Under a drone's flight controller board goes a tray that holds it level and keeps its gyroscope pointing to the nose within 1°. The board is 42.6 × 58.6 × 1.6 mm, with 2.4 mm holes at (±16.5, ±24.5) from its centre, pins that stick out 1.4 mm below, and a USB plug at the middle of its +x edge, 10.5 mm wide and reaching 0.5 mm below the board; 2.2 mm tapping screws with heads 4.2 mm across and 1.8 mm high come up through tray and board into a lid. Below, a 24 × 40 × 2 mm foam pad damps vibration from a 1.6 mm frame plate, which has 3 mm holes at (0, 25) and (7, -25) and must not be touched; ten trays are needed a year.

Pegs, posts and screw pockets on one thin shell suit sintered PA12, which needs no mould for ten pieces. The tray is 46 × 62 mm and 4.8 mm high, with 1.5 mm walls that leave the board 0.2 mm of play all round.

Four 7 mm posts hold the board 4 mm above the tray's underside, so its pins clear the floor by about 1 mm. Each post has a 4.6 mm pocket from below, 2.4 mm deep. The screw heads sink 0.6 mm inside it and cannot touch the foam or the plate.

Two pegs reach through the plate's holes with 0.2 mm of room round each, so the foam still works. Over the 50 mm between them that allows at most 0.45° of turn. The screws, 29.5 mm from the centre, have 0.1 mm of room in the tray's holes and 0.1 mm in the board's, which adds 0.39°. The gyroscope can thus point at most 0.45 + 0.39 = 0.84° off, which meets the 1°; with 0.3 mm of room round each peg it could point 1.1° off, and miss by 0.1°. One peg is 7 mm off centre, but with two equal pegs the case could still go on backwards: turned half round and moved 7 mm sideways, both pegs would find a hole, and the gyroscope would point to the tail. So the peg at (0, 25) is 2.6 mm thick and the one at (7, -25) 3.6 mm, and the plate's designer is asked to open the hole at (7, -25) from 3 to 4 mm. Until that is done, the 3.6 mm peg does not go in and the tray cannot be fitted; afterwards it enters only that hole. Both pegs are 3.6 mm long and end level with the plate's underside. A notch 11.5 mm wide and 1.4 mm deep in the rim clears the USB plug.

The part in CadQuery (millimetres):

```python
"""Controller tray. Lies rim down."""

import cadquery as cq

PLATE_T = 1.6
TAP_CLEAR = 2.4
TAP_POCKET = 4.6
CASE = (46, 62)
CASE_R = 5
CASE_WALL = 1.5
CASE_SPLIT = 4.8
CASE_TAPER = 1.5
CASE_TAPE = 2
FC_BOARD_Z = 4
CASE_SCREWS = [(x, y) for x in (-16.5, 16.5) for y in (-24.5, 24.5)]
POST_FLOOR = 1.6
SCREW_POST_D = 7
USB_W = 11.5
CASE_PEGS = [(0, 25), (7, -25)]
CASE_PEG_DS = (2.6, 3.6)  # unequal, so that the case cannot go on backwards


def boss_roots(body, z, d):
    """The circles in which bosses of about that diameter stand on a floor at z."""
    return body.edges("%CIRCLE").filter(
        lambda e: e.IsClosed() and abs(e.Center().z - z) < 0.01 and abs(2 * e.radius() - d) < 0.3
    )


def case_body(height, wall=0.0):
    """Half of the case from its rim at z = 0 up, or with wall the room in it."""
    outline = (
        cq.Sketch()
        .rect(CASE[0] - 2 * wall, CASE[1] - 2 * wall)
        .vertices()
        .fillet(CASE_R - wall)
    )
    return (
        cq.Workplane("XY")
        .placeSketch(outline)
        .extrude(height - wall, taper=CASE_TAPER)
        .faces(">Z")
        .edges()
        .fillet(2.2 - wall)
    )


def peg(d, length):
    return cq.Workplane("XY").circle(d / 2).extrude(length).faces(">Z").edges().chamfer(0.3)


outside, room = case_body(CASE_SPLIT), case_body(CASE_SPLIT, CASE_WALL)
seat, pins = CASE_SPLIT - FC_BOARD_Z, [peg(d, CASE_TAPE + PLATE_T) for d in CASE_PEG_DS]

posts = (
    cq.Workplane("XY", origin=(0, 0, seat))
    .pushPoints(CASE_SCREWS)
    .circle(SCREW_POST_D / 2)
    .extrude(CASE_SPLIT - 1 - seat)
)
tray = outside.cut(room).union(posts)
tray = boss_roots(tray, CASE_SPLIT - CASE_WALL, SCREW_POST_D).fillet(0.4)
tray = (
    tray.copyWorkplane(cq.Workplane("XY", origin=(0, 0, CASE_SPLIT)))
    .pushPoints(CASE_SCREWS)
    .cboreHole(TAP_CLEAR, TAP_POCKET, FC_BOARD_Z - POST_FLOOR)
)
tray = tray.cut(
    cq.Workplane("XY", origin=(CASE[0] / 2, 0, 0))
    .box(4 * CASE_WALL, USB_W, 1.4, centered=(True, True, False))
)
for (x, y), pin in zip(CASE_PEGS, pins):
    tray = tray.union(pin.translate((x, -y, CASE_SPLIT)))

result = tray
```
